Half a toy's gearbox. Datum: ball's centre, x along the arm shaft, places (y, z), mm.

The cover meets it at x = -5; outline corners (17, 17), (-22, 17), (-29.5, 3), (-29.5, -29), (-20, -40.2), (17, -40.2), rounded to radii of 16.5, 6, 6, 6, 6 and 12. The cover's screw seats, 4.7 across, lie at x = 3.5 at (-17, 9.5), (11.8, -14.5), (-20.6, -31.4).

It carries:
- the shaft's 8.5 x 4.8 journal at (0, 0), beyond a collar ending at x = -5.3;
- three 2 x 16 pins at (-16.4, -6), (-16.4, -18.5), (-7.6, -27.3), tips at x = 4.7, -0.9, -3.9, the last 2.7 mm of each held in the cover; their 20.65 mm wheels start at x = -6.8, -9.8, -12.8;
- the motor's 20.1 mm nose at (4.9, -27.3), x = -7.2; its shaft reaches x = -16.2.

Two shell bosses, 4.6 across, end at y = 9.6, x = -21.3, z = 9.5 and -19. Keep leads off the shaft to x = -33. The first pin takes up to 55 N. 200,000 yearly.

Gear centres matter most here. The half is moulded in ABS along x, so one core forms the bearing and all three pin holes and their spacing stays true.

The tray has 1.6 mm walls and a floor at x = -16.9, which clears the motor's shaft by 0.7 mm. Each pin stands in a 3.8 mm post that ends 0.2 mm from its wheel. The last 2 mm of each hole has no draft, so the pin doesn't lean.

The journal runs in a bore of about 8.7 mm, with a 12 mm thrust face at x = -5.5. The bore continues through an 11 mm tube to x = -33, which keeps leads off the shaft. Four notched ribs seat the motor's nose.

Three 4.6 mm bosses reach across to the cover's seats at x = 3.5, with pilots for 2.3 mm screws. Outside, two forked lugs drop 1.2 mm over the shell's bosses, so they are located before the screws go in.

The model, in CadQuery:

```python
"""Gearbox base."""

from math import cos, radians, sin, tan
import cadquery as cq

DRAFT = 1
RIB_DRAFT = 0.6
FIT = 0.1  # play a side between mouldings
SCREW_D = 2.3
SCREW_L = 8
PILOT_D = 1.9
CLEAR_D = 2.5
BOSS_D = 4.6
SEAT_T = 1.6
PINION_TEETH, WHEEL_TEETH, FINE, COARSE = 10, 40, 0.5, 0.7
TRAIN = [(COARSE, 200), (FINE, 270), (FINE, 315), (FINE, 0)]  # from the arm shaft to the motor: module, and the way to the next axis
AXES = [(0, 0)]
for module, way in TRAIN:
    centres = module * (PINION_TEETH + WHEEL_TEETH) / 2
    AXES.append((AXES[-1][0] + centres * cos(radians(way)), AXES[-1][1] + centres * sin(radians(way))))
PINS, MOTOR_AT = AXES[1:4], AXES[4]
LEVEL, WHEEL_W, END_PLAY = 3, 2.4, 0.2
WHEEL_X = [-6.8 - k * LEVEL for k in range(3)]
PINION_L = [6.2, 3.6, 3.6]
PIN_D = 2
PIN_L = 16
PIN_ENTRY = 2.7
PIN_SEAT = 2  # the end of each hole in the base has no draft, so that the pin doesn't lean
PIN_BOSS_D, PIN_POST_D = 4.2, 3.8  # behind the floor at the third pin, and inside, where the next wheel passes
PIN_TIP_X = [x + WHEEL_W + length + END_PLAY + PIN_ENTRY for x, length in zip(WHEEL_X, PINION_L)]
MOTOR_X = -7.2
OUTPUT_X = -3.8
SLEEVE_D = 8.5
COLLAR_D = 12
COLLAR_T = 1.5
BEARING_PLAY = 0.2
CASE = [(17, 17, 16.5), (-22, 17, 6), (-29.5, 3, 6), (-29.5, -29, 6), (-20, -40.2, 6), (17, -40.2, 12)]  # (y, z, corner radius)
CASE_WALL, CASE_SPLIT, CASE_BACK, CASE_FLOOR = 1.6, -5, -16.9, 2.5
CASE_SCREWS = [(-17, 9.5), (11.8, -14.5), (-20.6, -31.4)]
CASE_PILOT = 1
MOTOR_RIBS = [60, 110, -60, -110]
RIB_T = 1.4
GUARD_X, GUARD_D = 33, 11  # tubes keep the leads off the turning shaft
LUGS, LUG_Y, LUG_W, LUG_SINK = [(-21.3, 9.5), (-21.3, -19)], 8, 7.4, 1.2  # (x, z)
MOTOR_D = 20.1


def at_x(x):
    """A sketch plane for (y, z); extrusions run toward +x."""
    return cq.Workplane("YZ", origin=(x, 0, 0))


def at_y(y):
    """A sketch plane for (x, z); extrusions run forward, toward -y."""
    return cq.Workplane("XZ", origin=(0, y, 0))


def slope(angle):
    return tan(radians(angle))


def rod_x(at, start, end, diameter, draft=0.0):
    """A round boss or hole of that diameter at its start, which widens by the draft."""
    length = abs(end - start)
    origin, way = cq.Vector(start, *at), cq.Vector(end - start, 0, 0)
    if not draft:
        return cq.Solid.makeCylinder(diameter / 2, length, origin, way)
    return cq.Solid.makeCone(diameter / 2, diameter / 2 + length * slope(draft), length, origin, way)


def mouth_x(at, x, way, diameter, depth):
    """The lead-in of a hole along x; way points into the piece."""
    return cq.Solid.makeCone(diameter / 2 + depth, diameter / 2 - depth, 2 * depth, cq.Vector(x, *at), cq.Vector(way, 0, 0))


def case_outline(x, grow):
    """The case's rounded outline at x, moved outward by grow."""
    flat = [cq.Vector(y, z, 0) for y, z, _ in CASE]
    path = at_x(x)
    for k, (_, _, radius) in enumerate(CASE):
        before, here, after = flat[k - 1], flat[k], flat[(k + 1) % len(flat)]
        one, two = [(b - a).normalized().cross(cq.Vector(0, 0, 1)) for a, b in ((before, here), (here, after))]
        centre = here - (one + two) * (radius / (1 + one.dot(two)))
        start, middle, end = [
            (centre + way * (radius + grow)).toTuple()[:2] for way in (one, (one + two).normalized(), two)
        ]
        path = path.lineTo(*start) if k else path.moveTo(*start)
        path = path.threePointArc(middle, end)
    return path.close().val()


def tray(inset, floor):
    """A gearbox half's tray from the split to its floor, so far inside the outer wall."""
    narrowing = (CASE_SPLIT - floor) * slope(DRAFT)
    wires = [case_outline(CASE_SPLIT, -inset), case_outline(floor, -inset - narrowing)]
    return cq.Workplane(obj=cq.Solid.makeLoft(wires, True))


def lug(at, root):
    """A forked foot that drops over a boss of the rear shell."""
    x, z = at
    thickness = SEAT_T + LUG_SINK - FIT
    foot = (
        at_x(x - 3.4)
        .center(LUG_Y + FIT / 2 + thickness / 2, z)
        .rect(thickness, LUG_W)
        .extrude(root - x + 3.4, taper=-RIB_DRAFT)
    )
    for width, start in ((CLEAR_D, LUG_Y - 1), (BOSS_D + 2 * FIT, LUG_Y + SEAT_T)):
        r = width / 2
        mouth = r + 6 * slope(2 * DRAFT)
        slot = (
            at_y(start)
            .moveTo(x, z + r)
            .threePointArc((x + r, z), (x, z - r))
            .lineTo(x - 6, z - mouth)
            .lineTo(x - 6, z + mouth)
            .close()
            .extrude(-6)
        )
        foot = foot.cut(slot)
    return foot


def boss_core(at):
    """Hollows a boss of the gearbox from behind."""
    return rod_x(at, CASE_FLOOR + CASE_PILOT - SCREW_L - 1.4, CASE_BACK - CASE_WALL - 1, SCREW_D, RIB_DRAFT)


back, boss_end = CASE_BACK - CASE_WALL, CASE_FLOOR + CASE_PILOT

room = tray(CASE_WALL, CASE_BACK)
rib_depth = CASE_SPLIT - CASE_BACK + 1
rib_growth = 2 * rib_depth * slope(RIB_DRAFT)
for angle in MOTOR_RIBS:  # notched ribs hold the motor's nose
    rib = (
        at_x(CASE_SPLIT)
        .center(*MOTOR_AT)
        .transformed(rotate=(0, 0, angle))
        .center(MOTOR_D / 2 - 2.5 + 7 / 2, 0)
        .rect(7, RIB_T)
        .workplane(offset=-rib_depth)
        .rect(7 + rib_growth, RIB_T + rib_growth)
        .loft(ruled=True)
    )
    room = room.cut(rib)
room = room.union(rod_x(MOTOR_AT, MOTOR_X, CASE_SPLIT, MOTOR_D + FIT, DRAFT))

half = tray(0, back).cut(room)

# The shaft's bearing, which runs on through its guard tube, and its lead-in
collar, bore_d = OUTPUT_X - COLLAR_T, SLEEVE_D + BEARING_PLAY
half = (
    half.union(rod_x((0, 0), collar - END_PLAY, CASE_BACK - 0.5, COLLAR_D, RIB_DRAFT))
    .union(rod_x((0, 0), -GUARD_X, back + 0.5, GUARD_D, RIB_DRAFT))
    .cut(rod_x((0, 0), collar + 1, -GUARD_X - 1, bore_d + 0.03, -RIB_DRAFT))
    .cut(mouth_x((0, 0), collar - END_PLAY, -1, bore_d, 0.4))
)

half = half.union(rod_x(PINS[2], PIN_TIP_X[2] - PIN_L - 1.3, back + 0.5, PIN_BOSS_D, DRAFT))
for at, x, tip in zip(PINS, WHEEL_X, PIN_TIP_X):
    seat = tip - PIN_L + PIN_SEAT
    half = (
        half.union(rod_x(at, x - END_PLAY, CASE_BACK - 0.5, PIN_POST_D, RIB_DRAFT))
        .cut(rod_x(at, seat, tip - PIN_L, PIN_D + 0.01))
        .cut(rod_x(at, seat, x, PIN_D + 0.01, RIB_DRAFT))
        .cut(mouth_x(at, x - END_PLAY, -1, PIN_D, 0.35))
    )

for at in CASE_SCREWS:
    half = (
        half.union(rod_x(at, boss_end, CASE_BACK - 0.5, BOSS_D, RIB_DRAFT))
        .cut(rod_x(at, boss_end, boss_end - SCREW_L, PILOT_D, -RIB_DRAFT))
        .cut(boss_core(at))
    )

for at in LUGS:
    half = half.union(lug(at, back + 0.5))

result = half
```
